- Two of these support the lower edge of a removable front cover, which weighs about 10 kg.
- Datum: the top edge of a cross tube's front face.
- Fixing: two M6 threads in that face, 26 mm apart and 15 mm down.
- Cover: its folded lower lip is level, with its underside 3 mm above the datum. The flat of the lip lies from 5 to 26 mm ahead of the tube's face.
- The cover lifts straight off for service, so nothing may hook over the lip.
- Load: 150 N each, for half the cover's weight on rough ground.
- Behind an air inlet: dust and some water.
- 100 a year.

The lip floats 3 mm above the tube and just ahead of it, so the part has to step up and forward from two screws. One fold does that: an upright leg on the tube and a level leg under the lip.

The level leg reaches 22 mm from the tube's face, which puts about 16 mm of flat under the lip. Its top is 18 mm above the screws, exactly at the lip's height. The cover simply stands on it and lifts away.

At 46 mm wide and 3 mm thick, 150 N at the tip bends it at about 41 N/mm². Mild sheet, DC01, is ample and folds cleanly at a 3 mm inside radius.

The upright leg is 30 mm high overall, with two 6.6 mm holes 26 mm apart and 10 mm of metal from each centre to the side. Laser-cut, folded and powder coated.

The part in CadQuery (millimetres):

```python
"""Cover rest. The front cover's lower edge stands on two of these.
The origin is on the tube's front face, midway between the screws and 15 below the tube's top edge; y points up and z forward."""

import cadquery as cq

THICK_SHEET = 3
CLEAR = {3: 3.4, 4: 4.5, 6: 6.6, 8: 9, 10: 11, 12: 13.5}
NOSE_LOW = 568
REST_Z = 550
REST_BOLTS = 26

half, top = REST_BOLTS / 2 + 10, NOSE_LOW - REST_Z
tip = 22
radius = THICK_SHEET  # inside the bend
setback = radius + THICK_SHEET

rest = (
    cq.Workplane("YZ")
    .moveTo(-12, 0)
    .lineTo(top - setback, 0)
    .tangentArcPoint((top, setback), relative=False)
    .lineTo(top, tip)
    .lineTo(top - THICK_SHEET, tip)
    .lineTo(top - THICK_SHEET, setback)
    .tangentArcPoint((top - setback, THICK_SHEET), relative=False)
    .lineTo(-12, THICK_SHEET)
    .close()
    .extrude(half, both=True)
)

screw_holes = (
    cq.Workplane("XY")
    .rarray(REST_BOLTS, 1, 2, 1)
    .circle(CLEAR[6] / 2)
    .extrude(THICK_SHEET)
)

result = rest.cut(screw_holes)
```
